- Holds a glass code disc and a small ring magnet on the end of a motor shaft, at up to 6000 rpm and about 91 °C.
- Shaft: 6.004 mm diameter, with a flat 0.5 mm deep over its last 5 mm. Heights below are from the shaft's end face.
- Disc: 21.5 mm outside, 10 mm bore, 0.8 mm thick, underside at +1.4 mm. It is glued after being shifted up to 0.1 mm any way to run true.
- Magnet: 10 x 7 x 1 mm, centred, its underside level with the disc's top.
- The disc's height is set at assembly, with at least 0.5 mm of travel toward the motor. The angle must never slip.
- A slot in the surrounding frame, 3 mm wide, admits a key from the side at -2.8 mm.
- Room: a circuit board at +4 mm; only 12.8 mm diameter is free below -0.6 mm.
- Yearly need: 120,000.

The hub must slide for height yet keep its angle. A plain 6.02 mm bore does the first, and an M2.5 set screw on the shaft's flat does the second, in line with the key slot. The bore's floor stays 0.6 mm clear of the shaft's end, which gives the travel. A 2.7 mm hole through the floor lets air out.

Aluminium is light and turns quickly from bar. The disc's seat is cut in a collet so that it runs square to the bore.

That seat is a flange 14 mm across and 1 mm thick. The neck above it is 9.8 mm, so the disc's 10 mm bore can shift 0.1 mm each way. A 6.9 mm spigot, 0.8 mm high, centres the magnet and ends below its top face.

The body is 11 mm across, leaving 2.5 mm of wall for the screw's thread and staying inside the 12.8 mm that is free.

The part in CadQuery (millimetres):

```python
"""Encoder hub.

z = 0 is its open end, and z runs away from the motor; the shaft's end face is at z = 5.2.
Names that end in _Z are distances behind the motor's mounting face.
"""

import cadquery as cq

LEAD_IN = 0.3
REAR_BEARING = (6, 17, 6)
GLUE_GAP = 0.1
SHAFT_END_Z = 66
HUB_Z, HUB_D, HUB_FLANGE_D, HUB_FLANGE_T, HUB_PLAY = 60.8, 11, 14, 1, 0.02
HUB_SLIDE, HUB_VENT_D, SET_SCREW_Z = 0.6, 2.7, 63.2  # the hub slides on the shaft to set the disc's height
DISC_Z = 67.4
DISC_BORE = 10
DISC_T = 0.8
DISC_SHIFT = 0.1
COUNTER_MAGNET, MAGNET_SPIGOT_H = (10, 7, 1), 0.8  # outside, bore, height
HUB_FLOOR_Z = SHAFT_END_Z + HUB_SLIDE
SET_SCREW = (2.5, 0.45, 3)


def hub_profile():
    """The outside, from the open end over the disc's table to the counter magnet's spigot."""
    body, flange, neck, table = HUB_D / 2, HUB_FLANGE_D / 2, DISC_BORE / 2 - DISC_SHIFT, DISC_Z - HUB_Z
    spigot, step, top = (COUNTER_MAGNET[1] - GLUE_GAP) / 2, table + DISC_T, table + DISC_T + MAGNET_SPIGOT_H
    return [(body - LEAD_IN, 0), (body, LEAD_IN), (body, table - HUB_FLANGE_T), (flange, table - HUB_FLANGE_T), (flange, table), (neck, table),
            (neck, step - LEAD_IN), (neck - LEAD_IN, step), (spigot, step), (spigot, top - LEAD_IN), (spigot - LEAD_IN, top)]


bore, depth, profile = (REAR_BEARING[0] + HUB_PLAY) / 2, HUB_FLOOR_Z - HUB_Z, hub_profile()
hub = (
    cq.Workplane("XZ")
    .polyline([*profile, (HUB_VENT_D / 2, profile[-1][1]), (HUB_VENT_D / 2, depth), (bore, depth), (bore, LEAD_IN), (bore + LEAD_IN, 0)])
    .close()
    .revolve(360, (0, 0, 0), (0, 1, 0))
)
set_screw_hole = cq.Workplane("YZ").center(0, SET_SCREW_Z - HUB_Z).circle(SET_SCREW[0] / 2).extrude(HUB_D)

result = hub.cut(set_screw_hole)
```
